This block sits inside a pump's sleeve and ends the stroke by meeting a fixed ring. An M4 × 16 hexagon bolt (head 7 mm across flats, 2.8 mm high) joins it to a pointer and knob outside.

Datum: the pump's axis and the bolt's, which points radially outward. Sides are as seen from outside.
- **Ring:** 17.5 mm radius. It must be met 7 mm above the bolt, with 30 N.
- **Guard tube:** 13.5 mm radius, behind the block.
- **Rail:** 12 mm wide, root face at 19.3 mm, with inward teeth 0.76 mm high and 1.88 mm apart; a gap between them faces the bolt. They lie 2.5 to 6 mm right and 4 to 6 mm left. Its 5 mm slot ends 5 mm below and 6.5 mm above the bolt's extreme positions.
- **Pointer:** fills the slot's left half; its toes reach in to 18.7 mm.
- **Spring:** 4.8 mm across, round the bolt.

Loosening moves the block 1.05 mm inward. The clamp gives 175 N. Steam, 121 °C. 20,000 yearly.

Space decides this part. Between the guard tube at 13.5 mm and the rail's teeth, the block must be thick enough to hold the bolt and still back out. It is moulded in PP with 30% glass, for firm teeth under the clamp.

The body lies from 14.8 to 18.5 mm. Backed off by 1.05 mm, it clears the 0.76 mm teeth and still misses the guard tube by 0.25 mm. The bolt's head is therefore sunk flush, in a hexagon pocket 0.08 mm tight that also keeps it from turning.

Seven pointed teeth at the rail's pitch pull the block onto the nearest step. They are left out from 4 mm left to 2.5 mm right, where the slot and the pointer's toes are.

Two tongues run in the right half of the slot, above and below the spring. They keep the pointer's toes from sliding out of hold, and their ends limit the travel.

The block is 12 mm wide and overlaps the ring by about 28 mm², so the stop presses with 30/28 = 1.1 MPa.

CAD program (CadQuery, mm):

```python
"""Inner stop. Its tongues fill the slot beside the pointer's, and so keep those hooked."""

import math
import cadquery as cq

DRAFT = 0.6
WALL = 2
PLAY = 0.3  # moulded running fits, on the diameter
TIGHT = 0.08  # fits that a bead, pocket or clamp also holds, on the diameter
BORE = 18.4
STEP_ML = 0.5
PER_ML = 1000 / (math.pi / 4 * BORE**2)
SLOT_W = 5
TRACK_HALF = 6
TRACK_X = 19.3
TOOTH_H = 0.8
TOOTH_TOP = 0.1
SLIDER_X = 14.8
SLIDER_HALF = 7
TONGUE_DOWN = 5
TONGUE_UP = 6.5
REBATE_Y = 4
COIL_D = 4.8
BOLT_D = 4
BOLT_HEX = 7
BOLT_HEAD = 2.8
TOOTH = STEP_ML * PER_ML
STOP_FACE = TRACK_X - TOOTH_H


def teeth(heights, root, way):
    """Points of a row of pointed teeth, one division apart, that stand from x = root; they draw the slider onto the nearest mark."""
    tip = root + way * TOOTH_H * (1 - TOOTH_TOP / TOOTH)
    return [(root, heights[0] - TOOTH / 2), *[(x, z + dz) for z in heights for x, dz in ((tip, -TOOTH_TOP / 2), (tip, TOOTH_TOP / 2), (root, TOOTH / 2))]]


def tongues(start, end, y0, y1):
    """They run in the slot, above and below the bolt and its spring, and taper from x = start."""
    clear = (COIL_D + PLAY) / 2
    pair = cq.Workplane("YZ", origin=(start, 0, 0))
    for z0, z1 in ((clear, TONGUE_UP), (-TONGUE_DOWN, -clear)):
        pair = pair.polyline([(y0, z0), (y1, z0), (y1, z1), (y0, z1)]).close()
    return pair.extrude(end - start, taper=DRAFT)


part = (
    cq.Workplane("XZ")
    .polyline([
        (SLIDER_X, -SLIDER_HALF),
        (STOP_FACE, -SLIDER_HALF),
        *teeth([n * TOOTH for n in range(-3, 4)], STOP_FACE, 1),
        (STOP_FACE, SLIDER_HALF),
        (SLIDER_X, SLIDER_HALF),
    ])
    .close()
    .extrude(TRACK_HALF, both=True)
)
rebate = cq.Workplane(origin=(STOP_FACE, -REBATE_Y, -SLIDER_HALF)).box(
    WALL, REBATE_Y + SLOT_W / 2, 2 * SLIDER_HALF, centered=False
)
part = part.cut(rebate).union(tongues(STOP_FACE, STOP_FACE + 4.5, 0.05, (SLOT_W - PLAY) / 2))

bolt_plane = cq.Plane(origin=(SLIDER_X, 0, 0), xDir=(0, 0, 1), normal=(1, 0, 0))
bolt_head = cq.Workplane(bolt_plane).polygon(6, (BOLT_HEX - TIGHT) / math.cos(math.radians(30))).extrude(BOLT_HEAD)
bolt_hole = cq.Workplane(bolt_plane).circle((BOLT_D + 0.2) / 2).extrude(10)

result = part.cut(bolt_head).cut(bolt_hole)
```
